An intermediate gear in a sewer robot's wheel drive turns on this fixed pin, at about 23 rpm in grease, in an oil-soaked bronze bush with an 8.007 mm bore, 8 mm long. Measured outward from the robot's middle plane, the pin is held in blind holes that end at 29.5 mm in the hull and 50 mm in a side cover, with the gear in the open gap from 35.5 to 44 mm; the holes are bored to suit the pin, and the cover must come off by hand. The teeth push it sideways with up to 500 N, and 800 pins are needed a year.

Strength is no difficulty. With 500 N at the middle of the 8.5 mm gap, bending is 500 × 8.5 / 4 = 1,060 N mm, or 21 MPa in an 8 mm pin. Wear against the bush decides: it bears with 500 / (8 × 8) = 7.8 MPa at low speed, where the oil film is thin.

So the pin is stainless 420, turned, hardened to 50 HRC and ground. At 7.97 mm it leaves 0.037 mm of play in the bush.

It is 20 mm long in 20.5 mm of room, so it never holds the cover off its seal. The diameter is the same from end to end: the hull's hole is bored tight and the cover's slightly loose, which lets the cover slide off. Both ends have a 0.5 mm chamfer to start them in their holes.

The part in CadQuery (millimetres):

```python
"""Idler pin. z runs outward from its inner end, which lies 29.5 mm from the robot's middle plane."""

import cadquery as cq

IDLER_PIN = 7.97
IDLER_PIN_L = 20

pin = cq.Workplane("XY").circle(IDLER_PIN / 2).extrude(IDLER_PIN_L).faces("|Z").edges().chamfer(0.5)

result = pin
```
